- Carries a castor outside the frame of a wheeled display stand.
- Datum: y = 0 at the outer face of the frame's end rail, y outward; z = 0 at the castor's top plate, 130 above the floor; x = 0 at the castor's middle.
- End rail: 25 mm square steel tube from z = 35 to 60, with two M8 through bolts at x = ±20, z = 47.5.
- Castor: swivel axis at y = 85; plate 100 × 80; four M8 bolts, 80 apart in x and 60 in y.
- A 25 mm square tie tube to the next castor lies on top of the part, over the inner bolts, at y = 42.5 to 67.5.
- Load: 907 N upward when an uneven floor leaves two wheels carrying. The wheel touches up to 30 mm from the swivel axis.
- Eight a year, indoors.

Rail and castor plate face different ways, so the simplest part is an angle: a leg on the rail and a shelf over the castor. At eight a year it is laser cut from mild steel and bent once, with no weld at the loaded corner.

With the wheel turned outward, the lever is 85 + 30 = 115 mm. The leg is weakest across its two bolt holes, 92 wide and 6 thick: 907 × 115 / 552 mm³ gives 189 MPa, under the steel's 235. At 5 mm it would be 272 MPa, and the leg would start to yield.

The shelf reaches 130 mm out, 15 mm past the outer bolts, and the leg stands 60 mm high, level with the rail's top. The bend has a 10 mm inside radius and ends at y = 16, well clear of the tie tube. All six holes are 9 mm.

CAD program (CadQuery, mm):

```python
"""Castor bracket. An angle: the leg bolts to the end rail at y = 0, the castor goes under the shelf at z = 0."""

import cadquery as cq

TUBE = 25
HALF = TUBE / 2
CLEAR = {3: 3.4, 4: 4.5, 5: 5.5, 6: 6.6, 8: 9, 12: 13.5}  # ISO 273, medium
SIDE = 1200
DECK = 165  # underside of the end rail, above the floor
CASTOR_Y = 685
CASTOR_H = 130
CASTOR_HOLES = (80, 60)
BRACKET_W, BRACKET_BOLTS = 110, 40
BRACKET_T, BRACKET_R = 6, 10
BRACKET_OUT, BRACKET_UP = CASTOR_Y + 45 - SIDE / 2, DECK + TUBE - CASTOR_H

profile = [
    (0, 0),
    (BRACKET_OUT, 0),
    (BRACKET_OUT, BRACKET_T),
    (BRACKET_T, BRACKET_T),
    (BRACKET_T, BRACKET_UP),
    (0, BRACKET_UP),
]

bracket = (
    cq.Workplane("YZ")
    .polyline(profile)
    .close()
    .extrude(BRACKET_W / 2, both=True)
    .edges("|X")
    .edges(cq.selectors.NearestToPointSelector((0, BRACKET_T, BRACKET_T)))
    .fillet(BRACKET_R)
    .edges("|X")
    .edges(cq.selectors.NearestToPointSelector((0, 0, 0)))
    .fillet(BRACKET_R + BRACKET_T)
)
bracket = (
    bracket.copyWorkplane(cq.Workplane("XY", origin=(0, CASTOR_Y - SIDE / 2, BRACKET_T)))
    .rarray(*CASTOR_HOLES, 2, 2)
    .hole(CLEAR[8])
)
bracket = (
    bracket.copyWorkplane(cq.Workplane("XZ", origin=(0, 0, BRACKET_UP - HALF)))
    .pushPoints([(-BRACKET_BOLTS / 2, 0), (BRACKET_BOLTS / 2, 0)])
    .hole(CLEAR[8])
)

result = bracket
```
